This is the flexible gear of a strain wave reducer: it stands still and is bent oval twice a turn. Heights run from the bearing ring's joint face, toward the output.

- Bearing ring: 110 mm outside, with a 90.00 mm bore 1.5 deep. Twelve M4 bolts (first at 15°) and four M3 screws (first at 0°) lie on a 102 mm circle.
- Host, behind: an 88 mm spigot enters 1.5 mm. Pockets in its face clear the M3 screws' heads, 5.5 mm across and 3 high.
- Turning inner ring: starts at 1.6, with a 64.2 mm bore that the gear must pass while round.
- Wave bearing: 61.3 mm outside, 9 wide, centred at 24.8; it forces a wave of ±0.4 mm.
- Rigid gear: 162 teeth, module 0.4, tips 63.5 and roots 64.95 mm, from 17.1 to 29.6. This gear has two teeth fewer.

Torque is 157 N m at each start and 284 N m at peak, with 230 N of thrust. We can't turn or grind a groove into a face. Make 3,000 a year.

One piece must bend at every turn and still carry 284 N m. I choose 34CrNiMo6, forged and tempered before cutting, because a finished thin wall would distort in a quench. It is turned, drilled and ground, and its 160 teeth are hobbed last.

The tube is 0.25 mm thick: 284,000 / (2π x 30.8² x 0.25) = 191 MPa of shear. The diaphragm is 0.45 mm, thick enough for the thrust and still able to follow the wave. The tube tapers between the two over 4 mm.

Since we can't turn or grind a groove in a face, the diaphragm stands ahead of the joint. That step is the 89.99 mm pilot, and it leaves 0.75 mm to the inner ring.

The teeth are 0.8 mm high on a 0.55 mm rim, and 64.0 mm over their tips, so they pass the 64.2 bore. The tube cones, so the tips are lowered by 0.25 mm at their inner end, where the wave is lower, and the flanks fall back by 0.25° toward the mouth.

The model, in CadQuery:

```python
"""Flexspline. Rim, diaphragm, tube and teeth in one piece. It is drawn round, as made: the wave generator bends it oval.

z = 0 is the rim's back. The joint face, from which the brief's heights run, is z = 2.4.
"""

import math
import cadquery as cq

BODY_D = 110
RECESS_D = 88
RECESS_DEPTH = 2.8
FLANGE_T = 2.4
FLANGE_PCD = 102
FLANGE_HOLES = 12
BOLT_HOLE_D = 4.5
EDGE = 0.5  # the cut for the tooth gaps runs so far past the mouth
BREAK = 0.3  # chamfer on small edges
SINK = 0.2  # chamfer at the mouth of a hole
FIT_PLAY = 0.01  # on the diameter of a ground locating fit
PILOT_D = 90  # the step from rim to diaphragm centres the flexspline in the outer ring
SCREWS = 4
SCREW_HOLE_D = 3.4
FLEX_TEETH = 160
MODULE = 0.4
FLANK_ANGLE = 14.5  # pressure angles
TIP_ANGLE = 25
SHIFT = -0.75
TOOTH_THINNING = 0.1  # widens the gaps, in which the rim bends
CROWN_ANGLE = 0.25  # the tube cones, so each flank, straight up to the plane of the balls, falls back toward the mouth
WAVE = MODULE  # the oval stands so far out on its long axis, and so far in on its short one
FLEX_L = 32
FLEX_BORE = 61.3
FLEX_WALL = 0.25  # of the tube
DIAPHRAGM_T = 0.45  # thick enough for the wave generator's thrust, and thin enough to bend with the wave
FLEX_FOOT = 4  # length over which the tube's wall tapers from the diaphragm's thickness to its own
FLEX_BEND_R = 1.75  # inner radius of the bend from tube to diaphragm
FLEX_THROAT_R = 2  # its outer radius, from the recess into the bore
FLEX_CORNER_R = 0.6  # between diaphragm and rim
DIAPHRAGM_Z = RECESS_DEPTH + DIAPHRAGM_T  # its front face
FLEX_LEAD = 0.15  # at the mouth, inside and on the teeth, and on the pilot
FLEX_TIP_D = 64
FLEX_ROOT_D = MODULE * (FLEX_TEETH - 2.5 + 2 * SHIFT)
FLEX_TEETH_W = 11.5
FLEX_RAMP = 2  # over which the teeth run out into the tube
FLEX_TIP_RELIEF = 0.25  # at the teeth's inner end, where the wave is too low to lift full tips past each other
BALL_Z = 27.2
CONE = WAVE / (BALL_Z - DIAPHRAGM_Z)


def polar(r, angle):
    return r * math.cos(math.radians(angle)), r * math.sin(math.radians(angle))


def on_circle(d, count, start=0):
    return [polar(d / 2, start + 360 * k / count) for k in range(count)]


FLANGE_BOLTS = on_circle(FLANGE_PCD, FLANGE_HOLES, 180 / FLANGE_HOLES)
FLANGE_SCREWS = on_circle(FLANGE_PCD, SCREWS)


def corners(*points):
    """A filter for the vertices of a half section that lie at the given (radius, z)."""
    return lambda v: any(math.dist((v.X, v.Y), p) < 1e-6 for p in points)


def hobbed(r, pressure_angle):
    """Half the thickness at radius r of the tooth that one hob leaves."""
    involute = lambda a: math.tan(a) - a
    alpha = math.radians(pressure_angle)
    local = math.acos(MODULE * FLEX_TEETH / 2 * math.cos(alpha) / r)
    return r * ((math.pi / 2 + 2 * SHIFT * math.tan(alpha) - TOOTH_THINNING / MODULE) / FLEX_TEETH + involute(alpha) - involute(local))


def tooth_half_width(r):
    """Half the thickness of a flexspline tooth at radius r, in the plane of the balls."""
    return min(hobbed(r, FLANK_ANGLE), hobbed(r, TIP_ANGLE))


def flank(sizes, side, angle=0):
    """Points of one side of a gap that is turned from +x by an angle; sizes are (radius, half width)."""
    return [polar(r, angle + side * math.degrees(w / r)) for r, w in sizes]


def gap(sizes, angle=0):
    return flank(sizes, -1, angle) + flank(sizes, 1, angle)[::-1]


FLEX_BLANK_D = MODULE * (FLEX_TEETH + 2 + 2 * SHIFT)  # as turned; the tips are ground down before hobbing
FLEX_KNEE_R = next(r for r in (FLEX_ROOT_D / 2 + k / 1000 for k in range(1000)) if hobbed(r, TIP_ANGLE) < hobbed(r, FLANK_ANGLE))
FLEX_KNOTS = [FLEX_ROOT_D / 2, FLEX_KNEE_R, FLEX_BLANK_D / 2]
FLEX_GAP = gap([(r, math.pi * r / FLEX_TEETH - tooth_half_width(r)) for r in FLEX_KNOTS])
FLEX_CROWN_GAP = gap([(r, math.pi * r / FLEX_TEETH - hobbed(r, FLANK_ANGLE)) for r in FLEX_KNOTS])  # only the steep flank is crowned
FLEX_TIPS = [(FLEX_TIP_D / 2 - FLEX_TIP_RELIEF, FLEX_L - FLEX_TEETH_W), (FLEX_TIP_D / 2, BALL_Z), (FLEX_TIP_D / 2 - CONE * (FLEX_L - BALL_Z), FLEX_L)]

bore, rim, recess, pilot = FLEX_BORE / 2, BODY_D / 2, RECESS_D / 2, (PILOT_D - FIT_PLAY) / 2
tube, foot, ramp = bore + FLEX_WALL, bore + DIAPHRAGM_T, FLEX_L - FLEX_TEETH_W - FLEX_RAMP

tooth_gap = cq.Workplane("XY", origin=(0, 0, ramp)).polyline(FLEX_GAP).close().extrude(FLEX_L - ramp + EDGE)
flanks = cq.Wire.makePolygon([cq.Vector(x, y, BALL_Z) for x, y in FLEX_CROWN_GAP], close=True)
for hand in (1, -1):
    lean = hand * math.tan(math.radians(CROWN_ANGLE))
    tooth_gap = tooth_gap.union(
        cq.Workplane(obj=cq.Solid.extrudeLinear(flanks, [], cq.Vector(0, lean, 1) * (FLEX_L - BALL_Z + EDGE)))
    )
tooth_gaps = (
    cq.Workplane("XY")
    .polarArray(0, 180 / FLEX_TEETH, 360, FLEX_TEETH)
    .eachpoint(lambda loc: tooth_gap.val().moved(loc))
)

section = (
    cq.Sketch()
    .polygon([(recess, 0), (rim, 0), (rim, FLANGE_T), (pilot, FLANGE_T), (pilot, DIAPHRAGM_Z),
              (foot, DIAPHRAGM_Z), (tube, DIAPHRAGM_Z + FLEX_FOOT), (tube, ramp),
              *FLEX_TIPS, (bore, FLEX_L), (bore, RECESS_DEPTH), (recess, RECESS_DEPTH), (recess, 0)])
    .vertices().filter(corners((rim, 0), (rim, FLANGE_T), (recess, 0))).chamfer(BREAK).reset()
    .vertices().filter(corners((bore, FLEX_L), FLEX_TIPS[-1], (pilot, DIAPHRAGM_Z))).chamfer(FLEX_LEAD).reset()
    .vertices().filter(corners((foot, DIAPHRAGM_Z))).fillet(FLEX_BEND_R).reset()
    .vertices().filter(corners((bore, RECESS_DEPTH))).fillet(FLEX_THROAT_R).reset()
    .vertices().filter(corners((recess, RECESS_DEPTH))).fillet(FLEX_CORNER_R).reset()
)
flexspline = (
    cq.Workplane("XZ")
    .placeSketch(section)
    .revolve(360, (0, 0, 0), (0, 1, 0))
    .cut(tooth_gaps)
    .faces("<Z")
    .workplane(origin=(0, 0, 0))
    .pushPoints(FLANGE_BOLTS)
    .cskHole(BOLT_HOLE_D, BOLT_HOLE_D + 2 * SINK, 90)
    .pushPoints(FLANGE_SCREWS)
    .hole(SCREW_HOLE_D)
)

result = flexspline
```
